Above the dirt bin of a sweeping robot, the tail end is closed by a cover 600 mm wide with corners of radius 112. Sizes run from the centre, the rear face and the floor. It meets the bin's cover at a height of 282, and side panels and lid 112 mm ahead of the rear face, where the roof is 453 high. Two lid hinges sit at ±130, with screws ±10 beside that and 19 mm behind the seam. A frame flange 15 mm ahead of the rear face takes screws at ±110, height 325. A charging door, 97 × 75, lies 200 mm to the left at height 338, and a push handle's housing, 350 × 55, sinks into the sloping shoulder. Someone hauling the dead machine up a ramp pulls with about 100 N, with four fingers of one hand in the middle. 300 a year.

The cover wraps three sides and the shoulder in one skin, so it is vacuum formed from 3 mm ABS over a tool that opens to the rear, then trimmed, routed and painted. Moulding it would cost several times the tool for 300 pieces.

The rear face has no pocket for the pulling hand, as one that leaves the tool wouldn't hold it. With a roof that drops by 6 mm over 22 mm of depth, about 15°, there is no edge to hook behind: with a friction of 0.5, fingers would have to press on it with 100 / (0.5 cos 15° - sin 15°), some 450 N, to pull with 100 N, and they would slip out on the ramp. Even a level roof, without draft, would take 100 / 0.5 = 200 N, and an undercut would lock the sheet on the tool. So the pull goes to the lower bar of the push handle, which is bolted to the frame and has 29 mm of room ahead of it for the four fingers.

The door's window is 98 × 76 and the handle's 351 × 56, each with up to half a millimetre of play a side. Hinge screws pass through four 4.5 mm holes into the frame. The flange's two screws bite in ABS bosses, 12 mm long, which are bonded inside the skin at ±110 and height 325 and aren't drawn here. A low wedge, 2 mm high, lies between the hinges.

The model, in FreeCAD:

```python
"""Rear cover."""

import FreeCAD as App
import Part
from FreeCAD import Vector
from math import atan2, cos, degrees, hypot, radians, tan

LENGTH, WIDTH = 850, 600
HALF = WIDTH / 2
SIDES = (-1, 1)  # left, right
WALL = 3  # formed covers
GAP = 1  # seams between covers
REAR_R, FRONT_R = 112, 135  # corners in plan
SPLIT_Z = 282
REAR_SEAM = 112
X_AXIS = Vector(1, 0, 0)
BELT_Z, BELT_FALL = 370, 7  # the belt line at the rear seam, and its fall toward the nose
BELT = App.Placement(Vector(0, REAR_SEAM, BELT_Z), App.Rotation(X_AXIS, -BELT_FALL))
END_SLOPE = 50  # front and rear shoulder against the belt plane
REAR_RISE = 12  # the rear shoulder starts this far above the belt plane
SIDE_LEAN = (0.77, 0.36, 0.3, 0.39)  # inset of the side shoulder for each mm of height, rear to front
CORNER_SHRINK = (0.64, 0.02)  # of the rear and front corner radius, for each mm of height
HINGE_Z, ROOF_RISE = 453, 7  # the roof at the rear seam, and its rise there
ROOF = App.Placement(Vector(0, REAR_SEAM, HINGE_Z), App.Rotation(X_AXIS, ROOF_RISE))
ROOF_EDGE_X, ROOF_BREAK = 262, 0.08  # where the edge heights are given; slope at which the roof leaves its flat band
roof_flat = lambda y: HINGE_Z + (y - REAR_SEAM) * tan(radians(ROOF_RISE))
ROOF_ROWS = [(-30, roof_flat(-30), 154, 412), (75, roof_flat(75), 154, 423), (180, roof_flat(180), 154, 428), (290, 472, 156, 430),
             (400, 477, 158, 431), (500, 474, 157, 427), (590, 462, 152, 416), (680, 438, 142, 392), (772, 400, 122, 352),
             (870, 345, 96, 300)]  # y, height of the flat band, its half width, height at the edge
PAD_Z = 501
HINGE_X = 130
HINGE_HOLES = (20, 38)


def belt_z(y):
    return BELT_Z - (y - REAR_SEAM) * tan(radians(BELT_FALL))


FRONT_V, REAR_V = ((y - REAR_SEAM) / cos(radians(BELT_FALL)) for y in (LENGTH, 0))  # ends of the body on the belt plane
TAIL_TILT = END_SLOPE - BELT_FALL
TAIL_Z = belt_z(0) + REAR_RISE / cos(radians(BELT_FALL))
TAIL = App.Placement(Vector(0, 0, TAIL_Z), App.Rotation(X_AXIS, TAIL_TILT))  # rear shoulder, y up the slope
HANDLE_V = 39
HANDLE_WINDOW = (351, 56)
DOOR_X, DOOR_Z, DOOR_W, DOOR_H = -200, 338, 98, 76
CREST_HALF, CREST_TIP, CREST_L, CREST_H, CREST_FLANK = 84, 56, 40, 2, 15  # low wedge between the hinges: half widths, length, height at the seam, slope of its sides
CLEAR = {3: 3.4, 4: 4.5, 5: 5.5, 6: 6.6, 8: 9, 10: 11}  # clearance holes; a hole of the thread's own size is tapped


def bezier(*poles):
    curve = Part.BezierCurve()
    curve.setPoles(list(poles))
    return curve.toShape()


def line(a, b):
    return Part.LineSegment(a, b).toShape()


def shoulder_outline(h, wall):
    """The shoulders h above the belt plane, wall inside their surface."""
    k = 1 / tan(radians(END_SLOPE))
    xs = [HALF - lean * h - wall * hypot(1, lean) for lean in SIDE_LEAN]
    v0 = REAR_V - REAR_RISE * (k + tan(radians(BELT_FALL))) + k * h + wall * hypot(1, k)
    v1 = FRONT_V - k * h - wall * hypot(1, k)
    r0, r1 = (r - shrink * h - 1.2 * wall for r, shrink in zip((REAR_R, FRONT_R), CORNER_SHRINK))
    a, b, pull = v0 + r0, v1 - r1, 0.552
    third = (FRONT_V - REAR_V - REAR_R - FRONT_R) / 3
    at = lambda u, v: BELT.multVec(Vector(u, v, h))
    left, right = [
        [
            bezier(at(s * (xs[0] - r0), v0), at(s * (xs[0] - r0 + pull * r0), v0),
                   at(s * (xs[0] - (xs[1] - xs[0]) * pull * REAR_R / third), a - pull * r0), at(s * xs[0], a)),
            bezier(*[at(s * x, a + (b - a) * i / 3) for i, x in enumerate(xs)]),
            bezier(at(s * xs[3], b), at(s * xs[3], b + pull * r1), at(s * (xs[3] - r1 + pull * r1), v1), at(s * (xs[3] - r1), v1)),
        ]
        for s in SIDES
    ]
    rear = line(at(r0 - xs[0], v0), at(xs[0] - r0, v0))
    front = line(at(xs[3] - r1, v1), at(r1 - xs[3], v1))
    return Part.Wire([rear, *right, front, *reversed(left)])


def roof_slope(i, column):
    a, b = ROOF_ROWS[max(i - 1, 0)], ROOF_ROWS[min(i + 1, len(ROOF_ROWS) - 1)]
    return (b[column] - a[column]) / (b[0] - a[0])


def roof_bevel(wall):
    """What lies over the right flank of the roof, where it curves down to the shoulder."""
    sections = []
    for i, (y, top, band, edge) in enumerate(ROOF_ROWS):
        run = ROOF_EDGE_X - band
        top_in = top - wall * hypot(1, roof_slope(i, 1))
        edge_in = edge - wall * hypot(1, roof_slope(i, 3), 2 * (top - edge) / run - ROOF_BREAK)
        bow = (top_in - edge_in - ROOF_BREAK * run) / run**2
        height = lambda d: top_in - ROOF_BREAK * d - bow * d * d
        near, far = -10, run + 70
        start = Vector(band + near, y, height(near))
        middle = Vector(band + (near + far) / 2, y, height(near) - (ROOF_BREAK + 2 * bow * near) * (far - near) / 2)
        end = Vector(band + far, y, height(far))
        over_end, over_start = Vector(band + far, y, 560), Vector(band + near, y, 560)
        sections.append(Part.Wire([bezier(start, middle, end), line(end, over_end), line(over_end, over_start), line(over_start, start)]))
    return Part.makeLoft(sections, True, False, False, 8)


def wall_body(inset, z0, z1):
    """The upright body between two heights, from the rear to just past the seam."""
    body = Part.makeBox(WIDTH - 2 * inset, REAR_SEAM + 20 - inset, z1 - z0, Vector(inset - HALF, inset, z0))
    corners = [e for e in body.Edges if e.BoundBox.ZLength > 1 and e.CenterOfMass.y < inset + 1]
    return body.makeFillet(REAR_R - inset, corners)


def crest_body(wall):
    """The low wedge between the hinges; it runs on past the seam and into the roof."""
    top = ROOF * App.Placement(Vector(0, 0, CREST_H), App.Rotation(X_AXIS, degrees(atan2(CREST_H, CREST_L))))
    narrowing = (CREST_HALF - CREST_TIP) / CREST_L
    half = lambda v: CREST_HALF + narrowing * v - wall * tan(radians(CREST_FLANK / 2))
    depth = 2 * CREST_H
    spread = depth / tan(radians(CREST_FLANK))
    sections = []
    for z, grow in ((-wall, 0), (-wall - depth, spread)):
        right = [(half(v) + grow * hypot(1, narrowing), v) for v in (-CREST_L - 4 - grow, 10 + grow)]
        points = [top.multVec(Vector(u, v, z)) for u, v in both_sides(right)]
        sections.append(Part.makePolygon(points + points[:1]))
    return Part.makeLoft(sections, True, True)


def rear_body(wall=0):
    """The rear cover's outside; it runs on below its seam."""
    shoulders = Part.makeLoft([shoulder_outline(h, wall) for h in (-120, 160)], True, True)
    over_roof = Part.makeBox(2 * WIDTH, 2 * WIDTH, 200, Vector(-WIDTH, -WIDTH, -wall)).transformed(ROOF.toMatrix())
    bevel = roof_bevel(wall)
    body = wall_body(wall, SPLIT_Z, PAD_Z).common(shoulders)
    body = body.cut(over_roof)
    body = body.cut(bevel).cut(bevel.mirror(Vector(0, 0, 0), X_AXIS))
    return body.fuse(crest_body(wall))


def on_holes(plane, spots, d, deep=4 * WALL):
    """Drills for a wall at spots of a plane."""
    return [Part.makeCylinder(d / 2, deep, Vector(u, v, -deep / 2)).transformed(plane.toMatrix()) for u, v in spots]


def hinge_spots(leaf):
    """Screws of both hinges on the roof plane: leaf 1 on the lid, -1 on the rear cover."""
    return [(s * HINGE_X + t * HINGE_HOLES[0] / 2, leaf * HINGE_HOLES[1] / 2) for s in SIDES for t in SIDES]


def rounded_block(u, v, w, h, r, z0, z1):
    """A block centred on (u, v), with rounded upright edges."""
    block = Part.makeBox(w, h, z1 - z0, Vector(u - w / 2, v - h / 2, z0))
    return block.makeFillet(r, [e for e in block.Edges if e.BoundBox.ZLength > 1])


def both_sides(half):
    """A symmetric outline from its right half."""
    return [*half, *((-u, v) for u, v in reversed(half))]


cover = rear_body().cut(rear_body(WALL))
cover = cover.common(Part.makeBox(2 * WIDTH, REAR_SEAM - GAP + 50, 300, Vector(-WIDTH, -50, SPLIT_Z + GAP / 2)))

upright = App.Placement(Vector(0, 0, 0), App.Rotation(X_AXIS, 90))
door = rounded_block(DOOR_X, DOOR_Z, DOOR_W, DOOR_H, 3.5, -40, 0).transformed(upright.toMatrix())
cover = cover.cut(door)

handle_window = rounded_block(0, HANDLE_V, *HANDLE_WINDOW, 6, -2 * WALL, 2 * WALL).transformed(TAIL.toMatrix())
cover = cover.cut(handle_window)

for drill in on_holes(ROOF, hinge_spots(-1), CLEAR[4]):
    cover = cover.cut(drill)

result = cover
Part.show(result)
```
